The last pinion of a servo's reduction drives the output wheel. It turns on a fixed pin together with a larger wheel, whose underside is height 0.
- Its own wheel: from 0 to 1.8 mm, with a hole that will be made to suit the pinion. The two must not slip.
- Output wheel: 28 teeth, module 0.3, 25° pressure angle, from 2.0 to 5.1 mm, axis 5.85 mm away. Its shift will be set to close the mesh. Ratio 2.8 : 1.
- Pin: Ø1.392 mm, hardened, right through.
- A fixed thrust face lies at 5.2 mm; end float there 0.02 mm.
- Torque 0.46 N·m for moments, 0.08 N·m continuous, both ways, at up to 280 rpm.
- Greased, in a closed case; 1,500 a year.

Ten teeth give the ratio. At the peak they push with about 310 N on 3.1 mm of face, or 2,600 MPa on the flanks. Even case-hardened 16MnCr5 bears that for moments only. A shift of 0.7 avoids undercut and thickens the roots.

The same teeth hold the wheel. They are hobbed along the whole length, then ground down from Ø3.9 to Ø3.42 over the lowest 1.8 mm. This stub, with a 0.1 mm lead-in, is pressed into a hole of matching form, and the step above it seats on the wheel.

The bore is reamed to Ø1.41 before hardening, with allowance for what hardening and the press take away. Under the roots 0.63 mm of wall remains.

The pinion is 5.18 mm high. Its top 0.08 mm is a plain Ø2.58 collar, so a smooth ring runs on the thrust face and the tooth ends don't.

The part in build123d (millimetres):

```python
"""Pinion 4."""

from collections import namedtuple
from math import acos, cos, pi, radians, sin, tan
from build123d import *

MODULE = 0.3  # the fast meshes would have 0.15 to 0.25, but this is the finest hob
PRESSURE_ANGLE, DEDENDUM = 25, 1.25
Mesh = namedtuple("Mesh", "pinion wheel centres shift pinion_d wheel_d width backlash")
Teeth = namedtuple("Teeth", "count shift tip_d backlash")
MESHES = {  # the shift is the pinion's, the width the wheel's, and the backlash comes off each tooth
    5: Mesh(10, 28, 5.85, 0.7, 3.9, 8.9, 3.1, 0.008),
    4: Mesh(9, 24, 4.95, 0.6, 3.55, 7.45, 1.8, 0.008),
    3: Mesh(9, 24, 4.95, 0.6, 3.55, 7.45, 0.8, 0.01),
    2: Mesh(7, 27, 4.95, 0.6, 2.9, 8.05, 0.5, 0.01),
    1: Mesh(7, 24, 4.5, 0.6, 2.9, 7.15, 0.5, 0.01)}
WHEEL_GAP, FACE_GAP, END_FLOAT = 0.2, 0.1, 0.02  # with all floats taken up, 0.12 stays between two wheels
THRUST_H = FACE_GAP - END_FLOAT  # each pinion ends in a plain collar of this height
STUB_LEAD_IN = 0.1
BORE_A = 1.4
BORE_B = 1
BORE_OVER = 0.01  # the pinions are reamed this much larger: hardening moves their bores, and the wheels' press closes them
GEAR_BORE = {n: bore + BORE_OVER for n, bore in {4: BORE_A, 3: BORE_B, 2: BORE_A, 1: BORE_B}.items()}
Bearing = namedtuple("Bearing", "bore outside width ring shoulder")
UPPER = Bearing(5, 9, 2.5, 6, 8)
ROOF = 0.3
SEAL_SEAT_H = 0.6
UPPER_TOP_Z = -(ROOF + SEAL_SEAT_H)
CEILING_Z = UPPER_TOP_Z - UPPER.width
GEAR_TOP_Z = CEILING_Z - FACE_GAP
WHEEL_Z = {n: GEAR_TOP_Z + WHEEL_GAP - sum(WHEEL_GAP + m.width for k, m in MESHES.items() if k >= n) for n in MESHES}  # undersides
PINION_TOP = {4: CEILING_Z - END_FLOAT, 3: WHEEL_Z[5] - END_FLOAT, 2: WHEEL_Z[4] - END_FLOAT, 1: WHEEL_Z[3] - END_FLOAT}
MAX = (Align.CENTER, Align.CENTER, Align.MAX)


def level(z):
    return Plane.XY.offset(z)


def polar(r, angle):
    return r * cos(angle), r * sin(angle)


def involute(angle):
    return tan(angle) - angle


def pinion_teeth(n):
    mesh = MESHES[n]
    return Teeth(mesh.pinion, mesh.shift, mesh.pinion_d, mesh.backlash)


def root_d(teeth):
    return MODULE * (teeth.count + 2 * (teeth.shift - DEDENDUM))


def collar_d(teeth):
    """The plain end of a pinion, which the hob clears."""
    return root_d(teeth) - 0.3 * MODULE


def stub_d(teeth):
    """A pinion's teeth are ground down to this where they key it in its wheel."""
    return MODULE * (teeth.count + 2 * teeth.shift)


def half_tooth(teeth, r):
    """Half the angle that an involute tooth takes at radius r."""
    alpha, pitch_r = radians(PRESSURE_ANGLE), MODULE * teeth.count / 2
    roll = acos(min(pitch_r * cos(alpha) / r, 1))
    return (MODULE * (pi / 2 + 2 * teeth.shift * tan(alpha)) - teeth.backlash) / (2 * pitch_r) + involute(alpha) - involute(roll)


def gear_sketch(z, teeth):
    """Involute teeth with round roots, the first on +x."""
    tip, root = teeth.tip_d / 2, root_d(teeth) / 2
    foot = max(MODULE * teeth.count / 2 * cos(radians(PRESSURE_ANGLE)), root + 0.3 * MODULE)
    radii = (foot, (foot + tip) / 2, tip)
    halves = [half_tooth(teeth, r) for r in radii]
    pitch, heel_r = 2 * pi / teeth.count, (root + foot) / 2
    heel = halves[0] * foot / heel_r
    with BuildSketch(level(z), mode=Mode.PRIVATE) as gear:
        with BuildLine(mode=Mode.PRIVATE) as tooth:
            Line(polar(heel_r, -heel), polar(foot, -halves[0]))
            ThreePointArc([polar(r, -h) for r, h in zip(radii, halves)])
            ThreePointArc(polar(tip, -halves[2]), (tip, 0), polar(tip, halves[2]))
            ThreePointArc([polar(r, h) for r, h in zip(radii, halves)])
            Line(polar(foot, halves[0]), polar(heel_r, heel))
            ThreePointArc(polar(heel_r, heel), polar(root, pitch / 2), polar(heel_r, pitch - heel))
        add(Face(Wire([place * edge for place in PolarLocations(0, teeth.count).local_locations for edge in tooth.edges()])))
    return gear.sketch


n = 4

teeth, height, shoulder = pinion_teeth(n + 1), PINION_TOP[n] - WHEEL_Z[n], MESHES[n].width
with BuildPart() as part:
    extrude(gear_sketch(0, teeth), amount=height - THRUST_H)
    with Locations((0, 0, height)):
        Cylinder(collar_d(teeth) / 2, THRUST_H, align=MAX)
    with BuildSketch(Plane.XZ):
        r = stub_d(teeth) / 2
        Polygon((r - STUB_LEAD_IN, 0), (2 * r, 0), (2 * r, shoulder), (r, shoulder), (r, STUB_LEAD_IN), align=None)
    revolve(mode=Mode.SUBTRACT)
    Hole(GEAR_BORE[n] / 2)

result = part.part
```
